- Job: hold the end of a gear axis in the moulded case of a small servo. Four per servo, so 200,000 a year.
- Two hold a still, hardened pin of 1.49 mm. The other two carry ground pivots, 1.48 mm across and 1.5 mm long, that turn at up to 975 rpm.
- Each sits in a boss of glass-filled nylon, at least 4.7 mm across. The seat has a 0.3 mm lead-in and may be up to 1.5 mm deep.
- Datum is the boss face. The gear's end face may come no nearer than 0.3 mm and rubs lightly on this part; it has another 0.3 mm of end float.
- Side load at stall: up to 120 N on a still pin, for seconds.
- Pins and pivots are entered blind.
- Greased, with some dust and damp.

Bare nylon would take the pin's 120 N on a narrow strip and wear under the turning pivots. A brass bush spreads the load: its 3 mm shank, which bears over about 0.8 mm between the chamfers, presses on the nylon with 120/(3 x 0.8) = 50 MPa.

It is turned from bar, knurled on the shank to hold in the moulding, and reamed to 1.5 mm. That leaves 0.01 mm for the pin and 0.02 mm for the pivots. The shank is 1.3 mm long, and at least 0.85 mm of nylon remains round it.

A flange 4 mm across and 0.3 mm thick sets the depth of pressing and gives the gear a brass face to rub on, at the height asked for. The bore has a 0.3 mm chamfer at the flange, which guides a pin that nobody can see. The shank's far end has a 0.2 mm chamfer to start it in its seat.

The part in OpenSCAD (millimetres):

```openscad
// Pin bush. The flange, with the pin's lead-in, stands on z = 0; the shank points down, and is knurled.

$fn = 96;

LEAD_IN = 0.3;  // chamfer at the mouth of a seat
EDGE = 0.1;  // half the chamfer on the shank's far end
BORE_D = 1.5;  // H7, reamed
BUSH_D = 3;
BUSH_L = 1.3;
BUSH_FLANGE_D = 4;
BUSH_FLANGE_T = 0.3;

module bush() {
    rotate_extrude()
        polygon([
            [BORE_D / 2, -BUSH_L],
            [BUSH_D / 2 - 2 * EDGE, -BUSH_L],
            [BUSH_D / 2, -BUSH_L + 2 * EDGE],
            [BUSH_D / 2, 0],
            [BUSH_FLANGE_D / 2, 0],
            [BUSH_FLANGE_D / 2, BUSH_FLANGE_T],
            [BORE_D / 2 + LEAD_IN, BUSH_FLANGE_T],
            [BORE_D / 2, BUSH_FLANGE_T - LEAD_IN],
        ]);
}

bush();
```
